- Lifts one corner of a racing quadcopter, turning anticlockwise seen from above.
- Must give 4.5 N at 18,500 rpm for no more than about 0.04 N m, and suit flight at 60 km/h.
- Datum: the motor's seat for the hub, z 0; mm.
- Shaft: 3.4 diameter with two flats 2.4 apart, up to z 1.6. Above it an M2 stud to z 6.3, threaded from z 2.6. A self-locking nut 2.8 high clamps the hub.
- The next rotor's axis is 172 away. A body edge lies 4 below the seat, from radius 66 outward. Under the blades' roots the motor's bell slopes down from the seat to 3.1 below it at radius 10.4, and ends at radius 13.
- Hits grass and gates daily; changed by school staff.
- 6,000 a year, plus spares.

Blades that break daily must be cheap, so this is a one-piece moulding. PA6-GF30 holds its twist better than plain nylon.

Two blades span 135 mm, which leaves 37 mm to the next disc. A pitch of 76 mm advances 23 m/s at 18,500 rpm, against 17 m/s in flight. Outside about 24 mm radius the blade follows that helix; inside, the twist is eased so that it runs into a low hub. Edges keep a 0.6 mm land, so that the melt fills them.

Each blade weighs about 1.3 g and pulls with some 150 N. On the roughly 10 mm² where the blade meets the hub that is 15 MPa, and thrust adds some 35 to 40 MPa of bending.

The hub is 3.2 mm high, so the nut gets all its thread. A pocket with flats, 0.1 mm wider than the shaft's, takes the torque. A 2.05 mm hole, drilled after moulding, centres the hub on the stud.

Two of the craft's four rotors turn clockwise on the same shaft, so their mirrored propeller fits here, and this one there. A swapped propeller pushes down, and the craft flips at take-off. So each blade bears "CCW" on its upper face, 16 to 26 mm from the axis, in letters 3 mm high and raised 0.2 mm. Both blades bear it alike, which keeps the balance. The clockwise propeller's designer is asked for "CW" in the same place and size, in place of this mark's mirror image. The designer of the craft's arms is asked to print the matching letters, 3 mm high, by each motor, so that staff can see which propeller goes where.

The part in CadQuery (millimetres):

```python
"""CCW propeller."""

import math
import cadquery as cq

DRIVE_D = 3.4
FLATS_ACROSS = 2.4
DRIVE_H = 1.6
HUB_PLAY = 0.1
HUB_BORE = 2.05
HUB_D, HUB_H, PROP_R, CAMBER = 6.8, 3.2, 67.5, 0.035
PROP_PITCH, STEEPEST, ROOT_TWIST = 76, 0.5, 0.038  # a true helix, eased into the hub: it takes 10 A at full throttle
EDGE_T = 0.6  # a land that the melt fills
BLADE = [(1.6, 2.6, -2.6, 1.4, 1.7), (5.5, 4.8, -4.4, 1.4, 1.8), (11, 6.6, -6.1, 1.4, 1.7), (20, 7.3, -7.2, 1.4, 1.5),
         (32, 6.9, -7.2, 1.4, 1.4), (45, 6.1, -6.7, 1.3, 1.3), (57, 5.2, -6.2, 1.1, 1.2), (68, 4.2, -5.8, 0.8, 1.1)]
BLADE_TIP = [(PROP_R - 0.1, -6.5), (65.6, -0.6), (62.4, 3.7), (56, 5.8)]
LETTER_C = [(0, 0, 0.9), (2.4, 0), (2.4, 0.6), (0.6, 0.6, 0.3), (0.6, 2.4, 0.3), (2.4, 2.4), (2.4, 3), (0, 3, 0.9)]
LETTER_W = [(0, 3), (0.85, 0), (1.45, 0), (2, 1.94), (2.55, 0), (3.15, 0), (4, 3), (3.4, 3), (2.85, 1.06), (2.3, 3), (1.7, 3), (1.15, 1.06), (0.6, 3)]
MARK, MARK_Y = [(16, LETTER_C), (19, LETTER_C), (22, LETTER_W)], -1.5  # the propeller's hand, on both blades
MARK_RISE = 0.22  # along z, which is 0.2 square to the sloping blade
SIDES = (1, -1)


def prism(points, height):
    """A prism through (x, y) corners; a third number rounds its corner."""
    body = cq.Workplane("XY").polyline([p[:2] for p in points]).close().extrude(height)
    for x, y, *radius in points:
        if radius:
            body = body.edges(cq.selectors.NearestToPointSelector((x, y, height / 2))).fillet(radius[0])
    return body


def camber_line(row, share):
    """A point of a blade's mean line, from the trailing edge (0) to the leading edge (1)."""
    radius, leading, trailing, height, _ = row
    chord, slope = leading - trailing, min(PROP_PITCH / (2 * math.pi * radius), STEEPEST, ROOT_TWIST * radius)
    return trailing + chord * share, height + chord * (slope * (share - 0.5) + 4 * CAMBER * min(radius / 11, 1) * share * (1 - share))


def blade_section(row):
    shares, fullness = (0, 0.25, 0.5, 0.75, 1), (0, 0.8, 1, 1, 0)
    skins = []
    for up in SIDES:
        points = [cq.Vector(row[0], v, z + up * (EDGE_T + (row[-1] - EDGE_T) * f) / 2)
                  for (v, z), f in zip((camber_line(row, s) for s in shares), fullness)]
        skins.append(cq.Edge.makeSpline(points[::up], parameters=[float(i) for i in range(len(shares))]))
    top, bottom = skins
    return cq.Wire.assembleEdges([
        top,
        cq.Edge.makeLine(top.endPoint(), bottom.startPoint()),
        bottom,
        cq.Edge.makeLine(bottom.endPoint(), top.startPoint()),
    ])


def make_ccw_propeller():
    """5.3 x 3 inch, turning anticlockwise as seen from above."""
    tip = (
        cq.Workplane("XY", origin=(0, 0, -3))
        .moveTo(*BLADE_TIP[0])
        .spline(BLADE_TIP[1:], includeCurrent=True)
        .lineTo(BLADE_TIP[-1][0], 9)
        .lineTo(PROP_R + 3, 9)
        .lineTo(PROP_R + 3, -9)
        .close()
        .extrude(10)
    )
    blade = cq.Workplane(obj=cq.Solid.makeLoft([blade_section(row) for row in BLADE])).cut(tip)
    raised = blade.translate((0, 0, MARK_RISE))
    for x, letter in MARK:  # each letter's top follows the blade's twist
        blade = blade.union(prism(letter, 6).translate((x, MARK_Y, 0)).intersect(raised))

    hub = cq.Workplane("XY").circle(HUB_D / 2).extrude(HUB_H).faces(">Z").edges().fillet(0.9)
    drive = (
        cq.Workplane("XY")
        .circle((DRIVE_D + HUB_PLAY) / 2)
        .extrude(DRIVE_H + HUB_PLAY)
        .intersect(cq.Workplane("XY").box(HUB_D, FLATS_ACROSS + HUB_PLAY, 2 * HUB_H))
    )
    # through the sprue's root; this bore centres the hub on the stud
    bore = cq.Workplane("XY").circle(HUB_BORE / 2).extrude(HUB_H)
    return (
        hub.union(blade)
        .union(blade.rotate((0, 0, 0), (0, 0, 1), 180))
        .cut(drive)
        .cut(bore)
    )


result = make_ccw_propeller()
```
